- Ties the two arms of a crawler's camera lift together, so that they swing as one from 3 to 73 degrees.
- Datum: midway between the arms, positive to the right.
- Each arm's disc has a 10 mm bore up to 34.1 mm out, then a 7 mm slot along the arm up to a floor at 40 mm. An M4 countersunk screw on the axis reaches in to 32 mm.
- Plastic bushes, bore 10.03 mm, from 21 to 27 mm on both sides.
- Friction clamp, bore 10 mm, from 9.65 to 20.55 mm; it holds up to 10 N m.
- Loose spring mandrel, bore 10.1 mm.
- Spring lever, bore 10 mm, from −20 to −15 mm; 1.5 N m. Its M3 set screw points straight down when the arms stand at 60 degrees.
- The shaft is pushed in from one side, through all but the discs.
- Wet with sewage. 200 a year.

The shaft must slide through bushes, lever and clamp, so nothing on it may be larger than its running diameter. It is one plain bar of 316, 80 mm long, ground to 9.97 mm.

The arms are driven by tangs milled within that diameter, 6.94 mm wide and 6.2 mm long. Both have parallel flats, which lines the arms up. When the arms are pushed down, the clamp's 10 N m and the spring's 1.5 both resist, and each arm takes about 5.75. That presses the tang's flanks with some 115 MPa and twists its root, about 9 by 6.94 mm, with 5,750 / (0.22 × 9 × 6.94²) = 60 MPa.

Each end is tapped M4, 9.5 mm deep, for the screw that keeps the disc on.

A flat 0.7 mm deep takes the lever's set screw. It is turned 60 degrees from the normal of the tangs' flats, so it faces up with the arms at 60 degrees, where a key reaches the screw.

The model, in OpenSCAD:

```openscad
// Lift shaft. Ties the two arms together. It lies along Z, which points to the right from midway between them; the arms point to -Y

$fn = 96;
eps = 0.01;

PITCH = 0.7;  // M4
SIDES = [-1, 1];
LIFT_ANGLE = 60;
LIFT_SHAFT_D = 10;
LIFT_SHAFT_X = 40;
TANG_W = 7;
TANG_L = 6.2;
TANG_PLAY = 0.06;
LEVER_X = -20;
LEVER_T = 5;

d = LIFT_SHAFT_D - 0.03;
chamfer = 0.5;

// Plain hole that starts at the origin and runs along -Z.
module drilled(d, depth) {
    translate([0, 0, -depth])
        cylinder(d = d, h = depth + eps);
}

// Blind thread; the tap drill runs on for three pitches.
module tapped(m, depth) {
    drilled(m, depth);
    drilled(m - PITCH, depth + 3 * PITCH);
}

difference() {
    rotate_extrude()
        polygon([
            [0, -LIFT_SHAFT_X],
            [d / 2 - chamfer, -LIFT_SHAFT_X],
            [d / 2, -LIFT_SHAFT_X + chamfer],
            [d / 2, LIFT_SHAFT_X - chamfer],
            [d / 2 - chamfer, LIFT_SHAFT_X],
            [0, LIFT_SHAFT_X]
        ]);

    // tangs
    for (s = SIDES, t = SIDES)
        translate([s * ((TANG_W - TANG_PLAY) / 2 + 2), 0, t * LIFT_SHAFT_X])
            cube([4, LIFT_SHAFT_D, 2 * TANG_L], center = true);

    // flat for the lever's set screw
    rotate([0, 0, -LIFT_ANGLE])
        translate([LIFT_SHAFT_D / 2, 0, LEVER_X + LEVER_T / 2])
            cube([1.4, LIFT_SHAFT_D, LEVER_T], center = true);

    for (side = SIDES)
        translate([0, 0, side * LIFT_SHAFT_X])
            rotate([side > 0 ? 0 : 180, 0, 0])
                tapped(4, 9.5);
}
```
